On a folding quadcopter, the rear right motor must sink as its arm folds, to pass under the front arm. The hinge axis therefore leans 7.5°, its top toward 145° anticlockwise from the arm, seen from above; the arm folds 110° anticlockwise. From the point where that axis crosses the eye's top face, at z = 23.6 above ground, the motor's axis is 65 mm away and upright. Its 14 mm base sits at z = 24.4 on three M1.6 screws on a 10 mm circle, and a cap closes the pod at z = 17. The pin is 6.45 mm thick, with a 14.4 mm head 6.25 mm below the top face. A keyed ring presses two lobes down with 21 N, one on the side to which the axis leans and one opposite: 0.75 deep, 50° flanks, 3.4 to 4.9 mm out. Upright stops stand 4.8 mm from the arm's middle; a further radial open stop, at 156°, starts 7.9 mm out. Three 0.8 mm leads pass the hinge. Thrust is 0.6 N; 200,000 a year.

Only 6.25 mm lies between the pin's head and the eye's top face, and both the detent and three leads have to fit there. The eye is 6.2 mm high: a 2.4 mm roof takes the detent's grooves, and the 3.8 mm below it takes the leads, stacked round a sleeve with a 6.7 mm bore. The bore leans with the pin, while pod and motor seat stay upright for flight.

The grooves are 0.95 mm deep, with the far flank 0.2 mm back, so each lobe pushes the arm onto its stop.

Behind the eye I add a heel, 2.5 mm thick and reaching 9 mm from the axis. It meets the further stop when the arm is open and shares the load there, which would otherwise bear on the slim pin.

The rest is an injection-moulded ABS channel, 10 mm wide with 1 mm walls and open below, so that the leads can be laid in before it is closed. It ends in a 20.6 mm pod.

The model, in CadQuery:

```python
"""Rear right arm."""

import math
import cadquery as cq

SIDES = (1, -1)
FAR = 200
WALL = 1.0
DRAFT = 1.0  # degrees, on faces that show
CORE_DRAFT = 0.6  # degrees, inside
SCREW_LENGTH, SCREW_HEAD_H, SCREW_PILOT, SCREW_BOSS = 4, 1.16, 1.1, 3.0  # thread-forming
MOTOR_SCREW_CLEAR = 1.8  # ISO 7045
FLOOR_Z = 30
POST_D, POST_PLAY = 6.4, 0.25  # greased
PIN_ROOT = POST_D + 0.05  # a rear pin at its foot
EYE_R, SLEEVE_R, EYE_ROOF = 6.6, 4.55, 2.4
LOBE_DEPTH, LOBE_TIP, LOBE_FLANK, LOBE_SPAN = 0.75, 0.9, 50, (3.4, 4.9)  # its two lobes lie right under the spring, so that the ring isn't bent
GROOVE_RELIEF = 0.2  # a groove's floor and far flank stand clear, so that the lobe drives the arm onto its stop
RAMP_R = 8  # outside this an arm may rise above its eye
CAP_R = 7.2
HEEL_AT, HEEL_R, HEEL_T = 204, 9, 2.5  # a rear eye's second open stop, which takes the load off the pin: degrees from the arm, reach, thickness
EYE_Z, EYE_H, LENGTH = 23.6, 6.2, 65
FOLD, LEAN, POD_Z = -110, 7.5, 17  # the lean lets the motor fold in under the front arm
TOP = ((11, 26.4, 20), (53, 28.3, 20))
BOTTOM = ((8, 15.3), (55.5, 17))
NOTCH, PROPS = (68, 222), (19, 43)
ARM_W, ARM_EDGE = 10, 1.0
COVER_START = 8.6
NECK_RIBS, NECK_END, STOP_WEB, WEB_CLEAR = (1.4, -1.6), 15, 8.5, 4.8  # the web stands clear of the leads
POD_D, POD_H, MOTOR_SEAT = 20.6, 9.3, 7.4
POD_SCREWS = [(1.8, s * 6.5) for s in SIDES]
MOTOR_PCD = 10
LEAD_R = 7.9  # where the three leads go down through the pod


def tan(angle):
    return math.tan(math.radians(angle))


def polar(r, angle, side=0.0):
    """The point r along a heading and `side` to the left of it."""
    c, s = math.cos(math.radians(angle)), math.sin(math.radians(angle))
    return r * c - side * s, r * s + side * c


def height(line, u):
    """The height of a polyline at u; level beyond its ends."""
    u = min(max(u, line[0][0]), line[-1][0])
    return next(a[1] + (b[1] - a[1]) * (u - a[0]) / (b[0] - a[0]) for a, b in zip(line, line[1:]) if u <= b[0])


def under(line, lift=0.0, to=-FAR):
    """The region between a polyline, run on level at both ends, and the height `to`."""
    run = [(-FAR, line[0][1]), *line, (FAR, line[-1][1])]
    return [(u, v + lift, *r) for u, v, *r in run] + [(FAR, to), (-FAR, to)]


def rect(u0, u1, v0, v1):
    return [(u0, v0), (u1, v0), (u1, v1), (u0, v1)]


def centred(w, h, at=(0, 0)):
    return rect(at[0] - w / 2, at[0] + w / 2, at[1] - h / 2, at[1] + h / 2)


def grown(points, grow):
    """The corners (u, v) or (u, v, radius) of an outline, moved outward by grow."""
    at = [cq.Vector(p[0], p[1]) for p in points]
    turn = math.copysign(1, sum(a.cross(b).z for a, b in zip(at, at[1:] + at[:1])))
    out = []
    for k, p in enumerate(points):
        a, b = (at[k] - at[k - 1]).normalized(), (at[(k + 1) % len(at)] - at[k]).normalized()
        to = at[k] + cq.Vector(a.y + b.y, -a.x - b.x) * (turn * grow / (1 + a.dot(b)))
        r = p[2] if len(p) > 2 else 0
        out.append((to.x, to.y, r and max(r + grow * math.copysign(1, a.cross(b).z * turn), 0.2)))
    return out


def outline(points, grow=0.0):
    corners = grown(points, grow)
    wire = cq.Wire.makePolygon([cq.Vector(u, v, 0) for u, v, _ in corners], close=True)
    for u, v, r in corners:
        if r:
            corner = min(wire.Vertices(), key=lambda p: math.hypot(p.X - u, p.Y - v))
            wire = wire.fillet2D(r, [corner])
    return wire


def tapered(points, z0, z1, draft=DRAFT, grow=0.0):
    """A drafted extrusion: the outline lies at z0 and shrinks toward z1."""
    start = [p[:2] for p in grown(points, grow)]
    end = [p[:2] for p in grown(points, grow - abs(z1 - z0) * tan(draft))]
    return (
        cq.Workplane("XY", origin=(0, 0, z0))
        .polyline(start).close()
        .workplane(offset=z1 - z0)
        .polyline(end).close()
        .loft(ruled=True)
    )


def block(points, z0, z1, place, grow=0.0):
    solid = cq.Solid.extrudeLinear(outline(points, grow), [], cq.Vector(0, 0, z1 - z0))
    return cq.Workplane(obj=solid.moved(place * cq.Location((0, 0, z0))))


def through(points, grow=0.0):
    """A side profile, extruded right through."""
    return block(points, -FAR, FAR, cq.Location(cq.Plane.XZ()), grow)


def peg(at, d, z0, z1, draft=CORE_DRAFT, plane=cq.Plane.XY()):
    """A round boss or hole: d across at z0, shrinking toward z1."""
    length = abs(z1 - z0)
    foot = plane.toWorldCoords((*at, z0))
    way = plane.zDir * math.copysign(1, z1 - z0)
    if draft:
        solid = cq.Solid.makeCone(d / 2, d / 2 - length * tan(draft), length, foot, way)
    else:
        solid = cq.Solid.makeCylinder(d / 2, length, foot, way)
    return cq.Workplane(obj=solid)


def lobe(top, deeper=0.0, wider=0.0):
    """The section of a detent's lobe, up to `top` above the eye's face. A groove is deeper, and wider on one side."""
    foot, head, low = LOBE_TIP / 2 - deeper / tan(LOBE_FLANK), LOBE_TIP / 2 + (LOBE_DEPTH + top) / tan(LOBE_FLANK), -LOBE_DEPTH - deeper
    left, right = min(wider, 0), max(wider, 0)
    return [(left - head, top), (left - foot, low, 0.3), (right + foot, low, 0.3), (right + head, top)]


# The top face of the eye. A leaning axis tips along the chord of the motor's swing.
# Origin under the hinge, x toward the motor.
toward = FOLD / 2 + math.copysign(90, FOLD)
hinge = cq.Plane(
    origin=(0, 0, EYE_Z),
    xDir=(*polar(-1, toward), tan(LEAN)),
    normal=(*polar(tan(LEAN), toward), 1),
)
middle = hinge.toWorldCoords((0, 0, -EYE_H / 2))
at, z = (middle.x, middle.y), middle.z
low, motor, seat = min(POD_Z, BOTTOM[0][1]), (LENGTH, 0), POD_Z + MOTOR_SEAT

beam = (
    tapered(rect(0, LENGTH - 5, -ARM_W / 2, ARM_W / 2), low - 1, 50, CORE_DRAFT)
    .cut(through(under(TOP, 0, FAR)))
    .edges()
    .filter(lambda e: e.BoundingBox().zmin > low + 5 and abs(e.Center().y) > 1)
    .fillet(ARM_EDGE)
    .cut(through(under(BOTTOM)))
)

# The channel in an arm, open downward from the eye to the pod.
room = (
    tapered(rect(0, LENGTH - 5, -ARM_W / 2, ARM_W / 2), low - 1, 50, CORE_DRAFT, -WALL)
    .union(peg(at, 2 * (EYE_R - WALL) + 0.15, z - EYE_H / 2 - 2, 50, 0.75))
    .cut(through(under(TOP, 0, FAR), WALL))
    .cut(peg((0, 0), 2 * (RAMP_R + 0.4 * EYE_ROOF * WALL), -EYE_ROOF * WALL, 12, -45, hinge))
    .cut(peg(motor, POD_D + 2 * WALL - 0.2, seat - WALL, 50, -CORE_DRAFT))
    .union(peg(motor, POD_D - 2 * WALL, POD_Z - 1, seat - WALL, DRAFT))
)

low_edge = BOTTOM[0][1] - 0.2
inside = peg(at, 2 * SLEEVE_R - 0.2, z - EYE_H / 2 - 2, 50, -CORE_DRAFT)
for s in PROPS:  # a rib on the arm's flank that the cover lies under; the leads run along the other flank
    rib = tapered(rect(s - 0.45, s + 0.45, -ARM_W / 2 + WALL / 2 + 0.1, 0.5), height(BOTTOM, s), 50, -CORE_DRAFT)
    inside = inside.union(rib.cut(through(under(BOTTOM), WALL)))
for y in NECK_RIBS:  # these tie the sleeve to the beam
    inside = inside.union(tapered(rect(SLEEVE_R - 1.5, NECK_END, y - WALL / 2, y + WALL / 2), low_edge, 50, -CORE_DRAFT))
inside = (
    inside
    .cut(through([(CAP_R - 0.2, low_edge), (COVER_START, low_edge + 2), (NECK_END + 1, low_edge + 2), (NECK_END + 1, low_edge - 3), (CAP_R - 0.2, low_edge - 3)]))
    .union(tapered(centred(WALL, ARM_W - WALL, at=(STOP_WEB, 0)), EYE_Z - EYE_H + WEB_CLEAR, 50, -CORE_DRAFT))  # backs the flank at the stop
    .cut(through(under(TOP, -WALL / 2, FAR)))
)
# Beyond the screw its hole runs on, drafted, to core its boss out.
mouth = POD_Z + SCREW_HEAD_H + 0.2 + WALL
straight = SCREW_LENGTH - WALL
for x, y in POD_SCREWS:
    spot = (LENGTH + x, y)
    inside = (
        inside
        .union(peg(spot, SCREW_BOSS, mouth, seat - WALL / 2, -DRAFT))
        .cut(peg(spot, SCREW_PILOT, mouth, mouth + straight, 0))
        .cut(peg(spot, SCREW_PILOT, mouth + straight, mouth + SCREW_LENGTH, 2 * DRAFT))
        .cut(peg(spot, SCREW_PILOT + 0.4, mouth, mouth + 0.3, 45))
    )

a, b = NOTCH
fan = [polar(SLEEVE_R + 0.4, a), polar(10, a), polar(12, (a + b) / 2), polar(10, b), polar(SLEEVE_R + 0.4, b), polar(SLEEVE_R + 0.9, (3 * b + a) / 4),
       polar(SLEEVE_R + 0.9, (a + b) / 2), polar(SLEEVE_R + 0.9, (b + 3 * a) / 4)]
lead_notch = tapered([(at[0] + u, at[1] + v) for u, v in fan], z - EYE_H / 2 + 3.8, z - EYE_H / 2 - 2, -DRAFT)

# The tooth behind a rear eye, above the leads.
plan = [polar(SLEEVE_R - 0.3, HEEL_AT), polar(HEEL_R, HEEL_AT), polar(HEEL_R, HEEL_AT, -1.2), polar(EYE_R - 0.2, HEEL_AT - 42), polar(SLEEVE_R - 0.3, HEEL_AT - 42)]
heel = (
    cq.Workplane("XY")
    .polyline([(at[0] + u, at[1] + v) for u, v in plan]).close()
    .extrude(FLOOR_Z)
    .intersect(block(centred(40, 40), -HEEL_T, 0, cq.Location(hinge)))
)

bore = PIN_ROOT + POST_PLAY
part = (
    beam
    .union(peg(at, 2 * EYE_R + 0.05, z - EYE_H / 2 - 1.5, z + EYE_H / 2 + 1.5))
    .union(peg(motor, POD_D, POD_Z, POD_Z + POD_H, DRAFT))
    .cut(peg(motor, POD_D - 0.2, POD_Z + POD_H, 50, -DRAFT))  # room for the bell
    .cut(peg(motor, POD_D - 2.4, seat, POD_Z + POD_H, -DRAFT))  # the motor's seat
    .cut(room)
    .union(inside)
    .cut(peg((0, 0), 2 * RAMP_R, 0, 12, -45, hinge))  # the room that the detent's keyed ring and the frame need above the eye
    .cut(peg((0, 0), 2 * (CAP_R + 0.4), -EYE_H, -EYE_H - 25, -15, hinge))
    .cut(lead_notch)
    .union(heel)
    .cut(peg((0, 0), bore, -EYE_H - 0.1, 1, 0, hinge))
    .cut(peg((0, 0), bore + 0.6, -EYE_H, -EYE_H + 0.4, 45, hinge))
)

# In the eye's top face, a pair of grooves for the open arm and a pair for the folded one.
for angle, way in ((0, 1), (-FOLD, -1)):
    section = lobe(0.1, GROOVE_RELIEF, math.copysign(GROOVE_RELIEF, way * FOLD))
    for half in (0, 180):
        groove = cq.Location(hinge) * cq.Location((0, 0, 0), (0, 0, 1), angle + half) * cq.Location(cq.Plane.YZ())
        part = part.cut(block(section, -0.1, LOBE_SPAN[1] + 0.5, groove))

pod_floor = cq.Workplane("XY", origin=(LENGTH, 0, seat - 2))
part = (
    part
    .cut(pod_floor.circle(5.6 / 2).extrude(3))
    .cut(pod_floor.polarArray(MOTOR_PCD / 2, 0, 360, 3).circle(MOTOR_SCREW_CLEAR / 2).extrude(3))
    .cut(pod_floor.pushPoints([(-LEAD_R + 0.6, 0)]).slot2D(7.4, 2.4, 90).extrude(3))  # the leads and their plug pass here
)

result = part.mirror("XZ")
```
